We need the piece that fixes a rotor motor in its pod, 2,000 a year. Datum is the rotor axis, z = 0 at the motor's mounting face, x toward the hull.

The motor stands on top, with four M3 screws on a 25 circle at 45°, put in from below. A plastic ledge of the pod has its underside at z = 0, from 50 to 62 across, with two pegs 3 in diameter and 2 long pointing down at (-19.8, ±19.8). An arm rib stands at x = 28.35. A speed controller hangs below on two press-in posts with 4.2 shanks at (0, ±14).

Three motor leads, each 3 thick, pass at x = -18.5, y = -6, 0 and 6. The motor also draws its cooling air up through here, so leave as much open as you can. Thrust is 32 N upward, torque 0.75 N m. Damp air and some rain.

The part goes under the ledge, not on top of it. Thrust then presses it against the plastic, and the glue only has to hold it in place. The pegs locate it and help against torque.

A laser-cut disc of 6061, 64 across and 2.28 thick, is enough. Its side toward the hull is cut flat at 28.2, just clear of the rib.

A central pad of 26 x 38 carries the motor's screws and the controller's posts. Four spokes, 9 wide, join it to the rim, and everything between them inside the 50 circle is open for air. The leads go through the window on the outer side.

A quarter of the thrust on a spoke, 8 N at 12.5 mm, gives 100 N mm. On a section of 7.8 mm³ that is 13 MPa, so the spokes could hardly be called loaded. Anodising protects the metal from damp.

The model, in FreeCAD:

```python
"""Motor seat. Drawn from its underside up, so the motor's mounting face, the brief's z = 0, lies here at z = SEAT_T. The turning bell draws air up through the pod's mesh, past the speed controller, and through these four windows into its windings."""

from math import sqrt
import FreeCAD as App
import Part
from FreeCAD import Vector

WELL_OPENING_R = 25
SEAT_R, SEAT_FLAT, SEAT_T, SEAT_PIN_D, SEAT_PINS, SEAT_HUB, SEAT_SPOKE = 32, 28.2, 2.28, 3, [(-19.8, -19.8), (-19.8, 19.8)], (26, 38), 9
STANDOFF_D = 4.2
ESC_POSTS = 28
MOTOR_PCD = 25
M3_CLEAR = 3.4


def corners(across, along, x=0, y=0):
    return [(x + i * across / 2, y + j * along / 2) for i in (-1, 1) for j in (-1, 1)]


MOTOR_HOLES, ESC_HOLES = corners(MOTOR_PCD / sqrt(2), MOTOR_PCD / sqrt(2)), [(0, -ESC_POSTS / 2), (0, ESC_POSTS / 2)]

# turned so that the cylinder's seam falls inside a spoke
windows = Part.makeCylinder(WELL_OPENING_R, SEAT_T).rotated(Vector(0, 0, 0), Vector(0, 0, 1), 45)
windows = windows.cut(Part.makeBox(SEAT_HUB[0], SEAT_HUB[1], SEAT_T, Vector(-SEAT_HUB[0] / 2, -SEAT_HUB[1] / 2, 0)))
for angle in (45, -45):
    spoke = Part.makeBox(2 * SEAT_R, SEAT_SPOKE, SEAT_T, Vector(-SEAT_R, -SEAT_SPOKE / 2, 0))
    windows = windows.cut(spoke.rotated(Vector(0, 0, 0), Vector(0, 0, 1), angle))
windows = [w.makeFillet(1, [e for e in w.Edges if e.BoundBox.ZLength > SEAT_T / 2]) for w in windows.Solids]

seat = Part.makeCylinder(SEAT_R, SEAT_T)
seat = seat.cut(Part.makeBox(SEAT_R, 2 * SEAT_R, SEAT_T, Vector(SEAT_FLAT, -SEAT_R, 0)))      # clears the arm rib
holes = []
for d, spots in ((M3_CLEAR, MOTOR_HOLES), (STANDOFF_D, ESC_HOLES), (SEAT_PIN_D + 0.3, SEAT_PINS)):
    for x, y in spots:
        holes.append(Part.makeCylinder(d / 2, SEAT_T, Vector(x, y, 0)))
seat = seat.cut(windows + holes)

result = seat
Part.show(result)
```
